The far side of a robot's upper arm has a long open pocket in which the harness climbs to the elbow. It needs a lid.

Datum: the pocket's flat rim, at the elbow's axis; x runs down the pocket's centre line, y toward the arm's back.
- The rim's outline has round ends of 29 mm radius, centred at x = 0 and x = 179. Half way along, its front edge is at y = −23 and its back edge at y = 42, both in smooth arcs.
- M3 threads, 7 mm deep, at (−24, 0), (203, 0) and (133, 34.5).
- Near the elbow the cables arch about 1.5 mm above the rim.
- It must follow the outline, have no edge that catches sleeves, and come off with a hand key.
- Needed: 100 a year. Dry indoor air.

A flat sheet would press on the cables, which rise 1.5 mm above the rim, so the lid must be hollow. With a curved outline and 100 a year, sintered PA12 gives that shape without a mould.

The lid is 6 mm high. Its sides lean in by 1 mm over the first 3 mm and by 4 mm more over the rest, so a sleeve slides over them. The hollow is 4 mm deep, which leaves about 2.5 mm above the cables and 2 mm of skin on top.

The three screws sit only about 5 mm inside the outline, where the sides slope. Each has a solid pad, 9 mm across, with a 6.4 mm recess that leaves it 2 mm thick under the head. An M3 button head is 1.65 mm high, so it ends at 3.65 mm, below the 6 mm top. An M3 × 8 screw then has 6 mm of thread in the arm.

Full round pads, 4 mm thick, would have edges that catch sleeves. At 4 mm height the sides have leaned in by about 2 mm, so each pad would stand out of the slope by 1.5 to 2 mm as a sharp ledge, with the outer half of the screw's head bare above it. So the pads end flush with the sides, and the heads sit 2 mm lower. At 3.65 mm height the sides have leaned in by about 1.6 mm. That leaves 2.8 mm from the axis of the back screw, which sits 4.4 mm inside the outline, and 3.4 mm from the other two. The domed head is 2.85 mm in radius at its foot and narrower at that height, so it lies under the slope.

The part in build123d (millimetres):

```python
"""Cable cover.

The origin is on the shoulder's axis, in the arm's middle plane, with z up the arm:
the pocket's rim lies at y = 80, and the elbow's axis at z = 350.
"""

import math
from build123d import *

UPPER_ARM = 350
Y = Vector(0, 1, 0)


def plane(origin, z_dir, x_dir):
    return Plane(origin, x_dir=x_dir, z_dir=z_dir)


POCKET_RIM = 80
POCKET_R = 29
POCKET_LENGTH = 179
POCKET_BOW = (23, 42)  # front and back of the pocket's rim from its centre line, half way along
BELT_LEAN = 21
POCKET_SCREWS = [(-24, 0), (POCKET_LENGTH + 24, 0), (133, 34.5)]


def level(seat, z=0, way=1, x=0, y=0):
    """A plane parallel to a seat, z above it, looking the same way (1) or the other (-1)."""
    return plane(seat.from_local_coords((x, y, z)), seat.z_dir * way, seat.x_dir)


BELT_WAY = Vector(-math.sin(math.radians(BELT_LEAN)), 0, -math.cos(math.radians(BELT_LEAN)))
POCKET = plane((0, 0, UPPER_ARM), Y, BELT_WAY)  # x down the pocket's centre line, y toward the back
CUT = Mode.SUBTRACT


def rod(seat, d, z0, z1, spots=((0, 0),), mode=Mode.ADD):
    """Cylinders along a plane's normal, from z0 to z1."""
    add([Solid.make_cylinder(d / 2, abs(z1 - z0), level(seat, min(z0, z1), x=x, y=y)) for x, y in spots], mode=mode)


def pocket_outline(y, grow):
    """The curved side pocket's rim, grown by so much."""
    r, far, (front, back) = POCKET_R + grow, POCKET_LENGTH, POCKET_BOW
    with BuildSketch(level(POCKET, y)) as outline:
        with BuildLine():
            ThreePointArc((0, -r), (far / 2, -front - grow), (far, -r))
            ThreePointArc((far, -r), (far + r, 0), (far, r))
            ThreePointArc((far, r), (far / 2, back + grow), (0, r))
            ThreePointArc((0, r), (-r, 0), (0, -r))
        make_face()
    return outline.sketch


# Closes the far pocket of the upper arm
with BuildPart() as cover:
    loft([pocket_outline(POCKET_RIM + y, grow) for y, grow in ((0, 0), (3, -1), (6, -5))])
    with BuildPart(mode=CUT):  # the hollow leaves a pad round each screw, flush with the sloping sides
        loft([pocket_outline(POCKET_RIM + y, grow) for y, grow in ((-0.1, -3), (4, -6))])
        rod(POCKET, 9, POCKET_RIM - 1, POCKET_RIM + 5, POCKET_SCREWS, CUT)
    rod(POCKET, 6.4, POCKET_RIM + 2, POCKET_RIM + 8, POCKET_SCREWS, CUT)  # so deep that the heads lie under the slope
    rod(POCKET, 3.5, POCKET_RIM, POCKET_RIM + 4, POCKET_SCREWS, CUT)

result = cover.part
```
